This is one side of the upper link of a small catapult arm; the other side joins it on the centre plane. Measure from the head joint: x to the elbow, z to the link's back, w outward, in mm.

- Head joint: M4 screw at (0, 0), from outside in to w = 11.2. The head's lock nut starts at w = 26.6. After 60° of swing from the folded position, the back of the head's nose, 29 from the joint, stops the cheeks.
- Elbow: M4 screw at (155, 0). The forearm's prong starts at w = 13.6, behind a 0.8 washer.
- M3 bolt across at (9.5, 23.6), with a swinging lever in the middle.
- Two micro servos, case 22.8 × 12.2, screws 28 apart, ears at w = 19.6, shafts outward at (58.4, 17.3), tilted 12°, and (112, 6.3).
- A 0.7 cord runs from the lower servo's horn, outside, to the lever, at (8, −3) at rest and (30, 6) when loaded.
- Catch arm: attached at (129.3, 9), pulls 20 N toward −z.
- At 88° of opening the forearm's buffer hits at (142, 10), w = 13.6 to 18.6, with 200 N toward the head, slanting 26° toward −z. At 97°, with the buffer squeezed by 2.4, the forearm's heel meets the link.

Two a year, indoors.

Two servos, their leads and a cord have to go inside, so the half is a hollow shell, open at the centre plane. It is printed in PLA on that face and later glued to its partner on two dowels.

At the head the cheek runs from w = 15 to 26. Its 11 mm of thickness carries the M4 screw, and 30 mm lies between the cheeks. The ends of the two head screws leave 22.4 mm of it free for the lever. At the elbow the link narrows to a tongue with its face at w = 12.6, which leaves 0.2 mm beside the washer. The hollow keeps clear of the elbow hole, because the blow passes through there.

A shoulder 10 mm long backs the point where the buffer lands, and carries the 200 N into the servo block. Each servo window has a bay behind one screw bridge, so the servo goes in tipped, lead first. The cord's 3 mm hole is drawn aslant, aimed at the loaded lever, to keep the bend small. The catch arm gets a rectangular socket, 10.6 × 7 mm and 6.6 mm deep, which stops it from turning.

The part in FreeCAD (millimetres):

```python
"""Near link half."""

import math

import FreeCAD as App
import Part
from FreeCAD import Vector

LINK_LENGTH = 155  # head joint to elbow
LINK_ANGLE = -50  # upper link against the horizontal, folded
FOLD_ANGLE = 19  # forearm's underside against the upper link, folded
HEAD_SWING = 60  # until the cheeks meet the back of the nose
ELBOW_REST = 88  # the open forearm lies on its buffers
ELBOW_SWING = 97  # with the buffers squeezed by 2.4 mm, the heels meet the link
DOWEL_L = 12
PIVOT_HOLE = 4.3
CROSS_HOLE = 3.3
DOWEL_HOLE = 3.2
TAPPER_PILOT = 1.6
PILOT_DEPTH = 7
LEAD_IN = 0.4
END_PLAY = 0.6  # under a dowel, and on each side of the cheeks
SERVO_L, SERVO_W, SERVO_AXIS = 22.8, 12.2, 6.1  # case, and the axis from its nearer end
SERVO_PITCH = 28
SERVO_UP, SERVO_DOWN = 6.8, 15.9
SERVO_PLAY, SERVO_END_PLAY = 0.5, 1.15  # window over case: across and along
UPPER_GAP = 1.2
LOWER_GAP = 1.8
BRIDGE_EDGE, BRIDGE_ROOT, LEAD_BAY_L, LEAD_BAY_W = 3, 5, 4, 6
SERVO_MID = SERVO_AXIS - SERVO_L / 2
SERVO_SCREWS = [SERVO_MID - SERVO_PITCH / 2, SERVO_MID + SERVO_PITCH / 2]
CHEEK_IN, CHEEK_OUT = 15, 26
NOSE_BACK = -29
CHEEK_END = 16
SWUNG = math.radians(HEAD_SWING - LINK_ANGLE)
CHEEK_FRONT_Z = (NOSE_BACK - CHEEK_END * math.cos(SWUNG)) / math.sin(SWUNG)  # the corner that meets the back of the nose
CHEEK_LOBE = [(-1, -26.3), (-8.8, -22.5), (-11.8, -11.5)]
CHEEK_BACK = [(4.4, 27.5), (12, 30.4), (CHEEK_END, 25.4)]
BLOCK_W, TONGUE_W, TONGUE_TIP_R = 21, 12.6, 1.5
LINK_ROWS = [  # front edge, front shoulder, rear shoulder, foot of the servo block, edge of the spine, ridge
    [(CHEEK_END, w, z) for w, z in [(CHEEK_OUT, CHEEK_FRONT_Z), (CHEEK_OUT, -22), (CHEEK_OUT, 25.4), (21, 25.4), (14, 25.4), (7, 25.4)]],
    [(26.5, w, z) for w, z in [(25.5, -21.2), (CHEEK_OUT, -19), (CHEEK_OUT, 25.4), (21, 26), (14, 26), (7, 26)]],
    [(41, w, z) for w, z in [(21.5, -16.7), (23.5, -15), (23.5, 25.8), (19, 26.8), (13, 27), (7, 27)]],
    [(52, w, z) for w, z in [(19, -13.7), (22, -12.8), (22, 26), (17, 27.3), (12, 27.8), (7, 27.8)]],
    [(70, w, z) for w, z in [(17, -8.3), (22, -5.5), (22, 26.6), (16, 28.6), (11, 29.8), (7, 30.2)]],
    [(76, w, z) for w, z in [(17, -6.5), (22, -3.6), (23.5, 16.5), (18, 24), (10.7, 30.6), (7, 31.5)]],
    [(85, w, z) for w, z in [(17.5, -3.9), (21, -1.3), (21, 16.3), (13, 19), (10.5, 32.2), (7.5, 33.4)]],
    [(92, w, z) for w, z in [(19, -2.2), (21, -1), (21, 16.2), (13, 18.8), (10.5, 31.5), (7.5, 32.7)]],
    [(136.5, w, z) for w, z in [(19, -2.2), (21, -1), (21, 15.3), (TONGUE_W, 17.3), (11, 27.2), (8.5, 28.3)]],
    [(141.5, w, z) for w, z in [(11.5, -2.8), (TONGUE_W, -1.6), (TONGUE_W, 11), (TONGUE_W, 17.3), (11, 26.7), (8.5, 27.8)]],
    [(152, w, z) for w, z in [(11.5, -6), (TONGUE_W, -5), (TONGUE_W, 11), (TONGUE_W, 17.3), (11, 25.7), (8.5, 26.8)]],
    [(178, w, z) for w, z in [(11.5, -6), (TONGUE_W, -5), (TONGUE_W, 11), (TONGUE_W, 17.3), (11, 23.1), (8.5, 24.2)]]]
TONGUE_TRIM = [(157.5, -7), (168.6, 3.5), (177.5, 11), (170, 26), (180, 26), (180, -7)]
LINK_ROOMS = [  # outline and half width of the hollow: between the cheeks, round the upper servos, round the lower ones, in the spine and the tongue
    ([(15, -30), (32, -30), (32, -16.5), (43, -12.8), (43, 23.5), (22, 22.5), (22, 30), (15, 30)], CHEEK_IN),
    ([(40, -13.5), (52, -10.5), (78, -2.5), (78, 14), (75, 25), (40, 23.5)], 13),
    ([(32, -16), (52, -9.5), (69, -4.5), (69, 2), (45, 4.5), (32, 4.5)], 18),
    ([(77, -2), (86, 0.5), (133, 0.5), (133, 15), (77, 15)], 10),
    ([(80, 14), (80, 28.5), (86, 30), (94, 29.5), (94, 14)], 8), ([(106, 14), (106, 28.5), (133, 25.5), (133, 14)], 8),
    ([(137, 0.5), (147, -1), (147, 7), (160, 8), (160, 22.5), (137, 25)], 9)]
LEAD_EXITS, LEAD_EXIT_L, LEAD_EXIT_W = (72.6, 130.6), 4.4, 4.6  # slots through the spine, which pass a plug beside a lead
CROSS_BOLT = (9.5, 23.6)
SEAT_W = 19.6  # the loading servos' ears
UPPER_SERVO, UPPER_SERVO_ANGLE = (58.4, 17.3), 12
LOWER_SERVO = (112, 6.3)
EAR_POCKET_L, EAR_POCKET_W = 34, 13.2
LOWER_SEAT = [(86, -6), (77, 13.2), (123.3, 13.2), (123.3, -6)]
CORD_MOUTH, CORD_THROAT, CORD_HOLE = (80.5, 21, 8), (57, 13, 6), 3  # the hole aims at the loaded lever, so that the cord bends only 23 degrees
SOCKET = (129.3, 9)
SOCKET_L = 10.6
SOCKET_H = 7
SOCKET_DEPTH = 6.6
CATCH_SCREW_W, CATCH_SCREW_SEAT, CATCH_SCREW_HOLE, CATCH_SCREW_BORE = 17.8, 3, 2.3, 4.3  # from the link's front into the catch arm's tenon
SHOULDER_L, SHOULDER_H, SHOULDER_W = 10, 5.6, 18.1  # where the heel's buffer lands
LINK_DOWELS = [(100, 23), (166, 15)]
HEEL_TOP = [(-0.7, 7.2), (21, 10.5)]
LUG_ROOM = [(21, 11), (24.1, 18), (29.5, 18), (29.5, 0)]  # in the link's flank
BUFFER_AT = -7.5


def bearing(a, b):
    return math.degrees(math.atan2(b[1] - a[1], b[0] - a[0]))


def turned(x, z, angle=0, y=0):
    """A place in the side view, turned anticlockwise."""
    return App.Placement(Vector(x, y, z), App.Rotation(Vector(0, 1, 0), -angle))


def facing(side, at, w, angle=0):
    """A place w from the centre plane with its z pointing outward, on the near (-1) or far (1) side."""
    outward = App.Placement(Vector(0, 0, 0), App.Rotation(Vector(1, 0, 0), -90 * side))
    return turned(at[0], at[1], angle, side * w) * outward


def placed(shape, placement):
    return shape.transformed(placement.toMatrix())


def polygon(points):
    """A closed wire with straight edges."""
    return Part.Wire([Part.LineSegment(a, b).toShape() for a, b in zip(points, points[1:] + points[:1])])


def slab(outline, w, thickness):
    """An outline in the side view, extruded outward on the near side from w off the centre plane."""
    return Part.Face(polygon([Vector(x, -w, z) for x, z in outline])).extrude(Vector(0, -thickness, 0))


def faceted(rows):
    """The near half of a body whose corners run straight from row to row."""
    loops = [[Vector(row[0][0], 0, row[0][2]), *(Vector(x, -w, z) for x, w, z in row), Vector(row[-1][0], 0, row[-1][2])] for row in rows]
    faces = [Part.Face(polygon(loops[0])), Part.Face(polygon(loops[-1]))]
    for loop, following in zip(loops, loops[1:]):
        for i in range(len(loop)):
            a, b, c, d = loop[i - 1], loop[i], following[i], following[i - 1]
            if (b - a).cross(c - d).Length < 1e-6:  # flat
                faces.append(Part.Face(polygon([a, b, c, d])))
            else:
                patch = Part.BSplineSurface()
                patch.buildFromPolesMultsKnots([[a, b], [d, c]], [2, 2], [2, 2], [0, 1], [0, 1], False, False, 1, 1)
                faces.append(patch.toShape())
    return Part.makeSolid(Part.Shell(faces))


def sunk_hole(d, depth):
    """A hole with its lead-in, from z = 0 down."""
    r = d / 2
    outline = [(0, 1), (r + LEAD_IN, 1), (r + LEAD_IN, 0), (r, -LEAD_IN), (r, -depth), (0, -depth)]
    return Part.Face(polygon([Vector(x, 0, z) for x, z in outline])).revolve(Vector(0, 0, 0), Vector(0, 0, 1), 360)


def servo_window(gap, screw_hole):
    """The window for a servo's case, the bay for its lead and the holes of its two screws, from the ears' seat down."""
    length, width, depth = SERVO_L + SERVO_END_PLAY, SERVO_W + SERVO_PLAY + gap, SERVO_DOWN + SERVO_PLAY
    steps = [(SERVO_UP, LEAD_IN), (0, LEAD_IN), (-LEAD_IN, 0), (-depth, 0)]
    loops = []
    for z, flare in steps:
        x, y = length / 2 + flare, width / 2 + flare
        loops.append(polygon([Vector(SERVO_MID + i * x, gap / 2 + j * y, z) for i, j in [(-1, -1), (1, -1), (1, 1), (-1, 1)]]))
    window = Part.makeLoft(loops, True, True)
    end = SERVO_MID + length / 2
    corners = [(0, -BRIDGE_EDGE), (end, -BRIDGE_EDGE), (end + LEAD_BAY_L, -BRIDGE_ROOT), (end + LEAD_BAY_L, -depth), (0, -depth)]
    bay = Part.Face(polygon([Vector(x, -LEAD_BAY_W / 2, z) for x, z in corners])).extrude(Vector(0, LEAD_BAY_W, 0))
    return [window, bay, *(Part.makeCylinder(screw_hole / 2, PILOT_DEPTH + 1, Vector(x, 0, -PILOT_DEPTH)) for x in SERVO_SCREWS)]


def catch_screw(side):
    """Under the head of the screw that holds a catch arm, in the link; z points out of the link's front."""
    return App.Placement(Vector(SOCKET[0], side * CATCH_SCREW_W, CATCH_SCREW_SEAT), App.Rotation(Vector(1, 0, 0), 180))


NEAR, FAR = -1, 1
FOREARM_IN_LINK = turned(LINK_LENGTH, 0, FOLD_ANGLE)
BUFFER_IN_FOREARM = turned(*HEEL_TOP[1], bearing(*HEEL_TOP)) * turned(BUFFER_AT, 0)  # the middle of its face, flush with the heel's top
FAR_OUT = 60  # beyond any piece's flank


def make_near_link_half():
    link = faceted(LINK_ROWS)

    # cheek
    lobe = Part.Arc(*[Vector(x, -CHEEK_IN, z) for x, z in CHEEK_LOBE]).toShape()
    back = [Vector(x, -CHEEK_IN, z) for x, z in [CHEEK_LOBE[-1], *CHEEK_BACK, (CHEEK_END, CHEEK_FRONT_Z), CHEEK_LOBE[0]]]
    outline = Part.Wire([lobe, *(Part.LineSegment(a, b).toShape() for a, b in zip(back, back[1:]))])
    link = link.fuse(Part.Face(outline).extrude(Vector(0, CHEEK_IN - CHEEK_OUT, 0)))

    # end of the tongue
    trim = slab(TONGUE_TRIM, 0, FAR_OUT)
    tip = Vector(TONGUE_TRIM[2][0], -FAR_OUT / 2, TONGUE_TRIM[2][1])
    trim = trim.makeFillet(TONGUE_TIP_R, [e for e in trim.Edges if e.CenterOfMass.distanceToPoint(tip) < 0.01])
    link = link.cut(trim)

    # room for the heel; its lug stays clear
    heel = slab([*HEEL_TOP, *LUG_ROOM, (0, 0)], TONGUE_W, FAR_OUT)
    link = link.cut(placed(heel, FOREARM_IN_LINK * turned(0, 0, ELBOW_SWING)))

    # shoulder for the heel's buffer
    shoulder = Part.makeBox(SHOULDER_L, SHOULDER_W, SHOULDER_H, Vector(-SHOULDER_L / 2, -SHOULDER_W, 0))
    link = link.fuse(placed(shoulder, FOREARM_IN_LINK * turned(0, 0, ELBOW_REST) * BUFFER_IN_FOREARM)).removeSplitter()

    cuts = [slab(outline, 0, w) for outline, w in LINK_ROOMS]

    # ways out for the leads
    for x in LEAD_EXITS:
        cuts.append(Part.makeBox(LEAD_EXIT_L, LEAD_EXIT_W, FAR_OUT, Vector(x - LEAD_EXIT_L / 2, -LEAD_EXIT_W, LOWER_SERVO[1])))

    # seats for the servos' ears
    upper = facing(NEAR, UPPER_SERVO, SEAT_W, UPPER_SERVO_ANGLE)
    lower = facing(NEAR, LOWER_SERVO, SEAT_W)
    pocket = Part.makeBox(EAR_POCKET_L, EAR_POCKET_W, FAR_OUT, Vector(SERVO_MID - EAR_POCKET_L / 2, -EAR_POCKET_W / 2, 0))
    cuts.append(placed(pocket, upper))
    cuts.append(slab(LOWER_SEAT, SEAT_W, FAR_OUT))
    cuts += [placed(s, upper) for s in servo_window(UPPER_GAP, TAPPER_PILOT)]
    cuts += [placed(s, lower) for s in servo_window(LOWER_GAP, TAPPER_PILOT)]

    # way for the cord from the lower servo's horn
    mouth, throat = (Vector(x, -w, z) for x, w, z in (CORD_MOUTH, CORD_THROAT))
    way = mouth - throat
    length = way.Length + 3 * CORD_HOLE
    start = (mouth + throat) * 0.5 - way * (length / 2 / way.Length)
    cuts.append(Part.makeCylinder(CORD_HOLE / 2, length, start, way))

    # socket for the catch arm
    cuts.append(Part.makeBox(SOCKET_L, FAR_OUT, SOCKET_H,
                             Vector(SOCKET[0] - SOCKET_L / 2, SOCKET_DEPTH - BLOCK_W - FAR_OUT, SOCKET[1] - SOCKET_H / 2)))
    cuts.append(placed(Part.makeCylinder(CATCH_SCREW_BORE / 2, SOCKET[1]), catch_screw(NEAR)))
    cuts.append(placed(Part.makeCylinder(CATCH_SCREW_HOLE / 2, SOCKET_H, Vector(0, 0, -SOCKET_H / 2)), catch_screw(NEAR)))

    cuts.append(placed(sunk_hole(PIVOT_HOLE, CHEEK_OUT), facing(NEAR, (0, 0), CHEEK_OUT)))
    cuts.append(placed(sunk_hole(CROSS_HOLE, CHEEK_OUT), facing(NEAR, CROSS_BOLT, CHEEK_OUT)))
    cuts.append(placed(sunk_hole(PIVOT_HOLE, CHEEK_OUT), facing(NEAR, (LINK_LENGTH, 0), TONGUE_W)))
    for at in LINK_DOWELS:
        cuts.append(placed(sunk_hole(DOWEL_HOLE, DOWEL_L / 2 + END_PLAY), facing(FAR, at, 0)))

    for tool in cuts:
        link = link.cut(tool)
    return link.removeSplitter()


result = make_near_link_half()
Part.show(result)
```
